Four of these hold an exhibit's frame down on its plywood deck, which is 15 mm thick. We need four a year.

The frame stands on two rails of 10 x 10 mm bar. Take the foot of a rail's outer face as datum: the rail's top is 10 mm up, and a groove runs along the middle of that top, 5 mm in from the outer face. Its mouth is 3.2 mm wide through a 1 mm lip, and it widens below. The deck outside the rail is free.

While the clamps are loose, the frame is slid along to adjust it. Once tight, they must press the rail down and hold it there by friction. A slap on the machine's arm lifts each clamp with about 17 N. Visitors can touch them.

A clamp that sits flat on the deck may never pull on the rail. This one is relieved by 0.4 mm underneath and stands only on a 2 mm heel at its outer end. The screw, 10.5 mm from the rail, then tips the hook down onto the bar.

The hook is 6 mm thick and reaches across the full 10 mm of the rail. A rib 2.6 mm wide and 1.2 mm deep drops into the groove, so the hook can't creep off sideways but the rail still slides. The hook's root, where it stands on the foot, is 5.5 x 11 mm. Most of its load comes from the screw. If that pulls with 300 N, 4.5 mm from the heel's middle, the hook presses on the rail's middle, 20 mm from the heel's, with 300 x 4.5 / 20 = 68 N. With the slap's 17 N on top, the root sees 85 x 7.75 / 55 = 12 MPa in bending and 85 / 60.5 = 1.4 MPa in tension, about 13 MPa together. PETG bears some 45 MPa for a short time but creeps under a steady load, so drive the screw by hand and stop once the rail is held fast.

It is printed in PETG on its side, so the layers run round the hook and the load doesn't pull them apart. A 3.4 mm hole, countersunk and 1 mm recessed, takes a 3 mm wood screw. The hook's two top edges along the rail are rounded by 1 mm, since hands can reach them.

The part in FreeCAD (millimetres):

```python
"""Rail clamp. The origin is at the foot of the rail's outer face."""

import FreeCAD as App
import Part
from FreeCAD import Vector

BAR = 10
HOLE = 3.4
CLAMP_W, CLAMP_FOOT, CLAMP_FOOT_H, CLAMP_H, CLAMP_BACK, CLAMP_R = 11, 16, 10, 16, 5.5, 1
CLAMP_KEY, CLAMP_KEY_H = 2.6, 1.2  # rib in the rail's slot
CLAMP_RELIEF, CLAMP_HEEL = 0.4, 2  # it stands on its heel, so that the screw draws the hook onto the rail
CLAMP_SCREW_X, CLAMP_BORE, CLAMP_BORE_DEPTH = 10.5, 6.6, 1
CLAMP_SCREW_D = 3

key = -BAR / 2
side = [
    (0, CLAMP_RELIEF),
    (CLAMP_FOOT - CLAMP_HEEL, CLAMP_RELIEF),
    (CLAMP_FOOT - CLAMP_HEEL, 0),
    (CLAMP_FOOT, 0),
    (CLAMP_FOOT, CLAMP_FOOT_H),
    (CLAMP_BACK, CLAMP_FOOT_H),
    (CLAMP_BACK, CLAMP_H),
    (-BAR, CLAMP_H),
    (-BAR, BAR),
    (key - CLAMP_KEY / 2, BAR),
    (key - CLAMP_KEY / 2, BAR - CLAMP_KEY_H),
    (key + CLAMP_KEY / 2, BAR - CLAMP_KEY_H),
    (key + CLAMP_KEY / 2, BAR),
    (0, BAR),
]
points = [Vector(x, -CLAMP_W / 2, z) for x, z in side]
clamp = Part.Face(Part.makePolygon(points + points[:1])).extrude(Vector(0, CLAMP_W, 0))

top_edges = [e for e in clamp.Edges
             if e.CenterOfMass.z > CLAMP_H - 0.01 and abs(e.CenterOfMass.y) < 0.01]
clamp = clamp.makeFillet(CLAMP_R, top_edges)

seat = CLAMP_FOOT_H - CLAMP_BORE_DEPTH
clamp = clamp.cut(Part.makeCylinder(CLAMP_BORE / 2, 2 * CLAMP_BORE_DEPTH, Vector(CLAMP_SCREW_X, 0, seat)))
clamp = clamp.cut(Part.makeCylinder(HOLE / 2, CLAMP_FOOT_H, Vector(CLAMP_SCREW_X, 0, seat - CLAMP_FOOT_H)))
# 90 degree countersink
clamp = clamp.cut(Part.makeCone(0, CLAMP_SCREW_D, CLAMP_SCREW_D, Vector(CLAMP_SCREW_X, 0, seat - CLAMP_SCREW_D)))

result = clamp
Part.show(result)
```
